A gas heater's mixing tube ends in a brass boss, threaded M10 x 1 and 8.5 mm long. This part brings gas from a copper pipe to the jet inside the tube. Distances run from the boss's outer face.

- Jet: M5 x 0.8, thread 4 long, head 4 long. Its outlet must lie 14 mm inside.
- Pipe: 4 mm, joined by an M8 x 1 nut and an olive. The joint needs a 60° cone, 5.8 wide at 10 mm from the mouth, and a 4.1 socket for the pipe's end, down to 14 mm.
- Outside, a side panel stands 31.8 mm away, and the pipe needs 16 mm of that to turn.
- Gas pressure is 170 mbar; nothing may leak when the pipe nut is tightened.
- The jet has to come out for cleaning without disturbing the boss.
- 60,000 a year.

Three threads in line on one axis make this a turned part. I cut it from 12 mm hexagon bar in free-cutting brass C360, so the spanner flats come with the bar and can hold against the pipe nut.

The hexagon is 14.5 long. It holds the 14 mm pipe joint and stays within the 15.8 that the side panel leaves. Behind it come a relief, 8.5 across and 2 wide, and the M10 x 1 thread. The hexagon can then seat on the boss with 6.5 mm of thread engaged.

The inner end lies 10 mm inside the boss's face, so the jet's 4 mm head puts the outlet at 14. Its hole is drilled 7 deep and tapped M5 for 5.5. About 2.2 mm of brass remains between that hole and the pipe's socket, pierced by a 2 mm gas way. The whole holder unscrews from outside with the jet on it.

The model, in CadQuery:

```python
"""Jet holder. Screws into the boss from outside, with the jet on it.

z = 0 is the mouth of the pipe joint; the boss's outer face lies at z = -14.5, and the jet's end points down.
"""

from math import cos, radians, tan
import cadquery as cq

HOLDER_L, HOLDER_AF, HOLDER_HEX, HOLDER_D, HOLDER_NECK = 24.5, 12, 14.5, 10, (8.5, 2)  # thread M10x1, its relief
JET_HOLE = (4.2, 7, 5.5)  # drill, its depth, depth of the M5 thread
PORT_DRILL = 7
PORT_DEEP = 10
PIPE_IN = 14
SOCKET_D = 4.1
CONE_D = 5.8
CONE_ANGLE = 60
POINT = tan(radians(31))  # height of a drill's point over its radius
CONE = 1 / (2 * tan(radians(CONE_ANGLE / 2)))  # length of a pipe joint's cone over its diameter


def turned(*points):
    """Solid of revolution about z from (radius, z) points."""
    return cq.Workplane("XZ").polyline(points).close().revolve(360, (0, 0), (0, 1))


def pipe_port():
    """M8x1 port for a 4 mm tube: thread, cone for the olive, socket for the tube's end."""
    thread, cone_end = 1.5 - PORT_DEEP, -PORT_DEEP - (CONE_D - SOCKET_D) * CONE
    return turned((0, 0), (0, -PIPE_IN), (SOCKET_D / 2, -PIPE_IN), (SOCKET_D / 2, cone_end), (CONE_D / 2, -PORT_DEEP),
                  (PORT_DRILL / 2, -PORT_DEEP), (PORT_DRILL / 2, thread), (4, thread), (4, 0))


def jet_port():
    """Drilled hole in the lower end, with the M5 thread for the jet."""
    d, depth, thread = JET_HOLE
    return turned((0, -HOLDER_L), (2.5, -HOLDER_L), (2.5, thread - HOLDER_L), (d / 2, thread - HOLDER_L),
                  (d / 2, depth - HOLDER_L), (0, depth + POINT * d / 2 - HOLDER_L))


r, neck, relief = HOLDER_D / 2, HOLDER_NECK[0] / 2, -HOLDER_HEX - HOLDER_NECK[1]
shank = turned((0, -HOLDER_L), (r - 0.6, -HOLDER_L), (r, 0.6 - HOLDER_L), (r, relief), (neck, relief), (neck, -HOLDER_HEX), (0, -HOLDER_HEX))
bore = cq.Workplane("XY").circle(1).extrude(-HOLDER_L)

result = (
    cq.Workplane("XY")
    .polygon(6, HOLDER_AF / cos(radians(30)))
    .extrude(-HOLDER_HEX)
    .union(shank)
    .cut(pipe_port())
    .cut(bore)
    .cut(jet_port())
)
```
